When a pool robot is hauled out full of water, the pull runs through a cross bar into the robot's plastic side walls. This part joins one end of the bar to one wall.

- Bar: 316 stainless box tube, 20 x 20 x 1.5 mm, cut square. The part must become one with its end.
- Wall: ASA, 3 mm thick, leaning outward by 0.6° toward its top, with two 5.3 mm holes for M5 bolts, 24 mm above and below the bar's axis. Nuts go on from inside, beside the bar.
- Load at each end: 300 N, 30° above horizontal and square to the bar, plus a twist of 5.7 N m about the bar.
- Always wet, chlorinated water. No edge may cut hands or cord.
- Quantity: 5,000 a year.

The bar is 316, so the plate is too: it welds to the bar and doesn't start a galvanic pair in chlorinated water. It is a flat blank, laser cut from 3 mm sheet. Tumbling takes off the sharp edges before welding, and the finished bar is pickled, to clear the welds of heat tint, and passivated.

The plastic wall is the weak member. The twist adds 5,700 / 48 = 119 N to a bolt's 130 N of level pull. With 75 N upward, the worse bolt carries about 260 N. On 5 x 3 mm of wall that is 17 MPa, which ASA bears for a short haul.

The plate measures 23 x 66 mm. Its width leaves 1.5 mm beside the bar on each side for the weld. Its length leaves 6.35 mm of metal beyond each 5.3 mm hole and spreads the clamping over the wall. To lie flat there, the plate is welded on with the wall's lean of 0.6°; the weld fills the 0.2 mm gap that this leaves at the top of the bar's end.

The model, in FreeCAD:

```python
"""Bar plate. Welded on each end of the hauling bar.

The plate is drawn lying down: z is the bar's axis, with z = 0 the face on the bar, and y points up the wall.
"""

import FreeCAD as App
import Part
from FreeCAD import Vector

EYE_T = 3
ANCHOR_W = 20
ANCHOR_BOLTS_Z = (-24, 24)
BOLT_HOLE = 5.3


def oblong(w, h, r, t):
    """A plate centred on the z axis, with its upright edges rounded."""
    box = Part.makeBox(w, h, t, Vector(-w / 2, -h / 2, 0))
    upright = [e for e in box.Edges if abs(e.CenterOfMass.z - t / 2) < 1e-6]
    return box.makeFillet(r, upright)


plate = oblong(ANCHOR_W + 3, 2 * ANCHOR_BOLTS_Z[1] + 18, 5, EYE_T)
for z in ANCHOR_BOLTS_Z:
    plate = plate.cut(Part.makeCylinder(BOLT_HOLE / 2, EYE_T, Vector(0, z, 0)))

result = plate
Part.show(result)
```
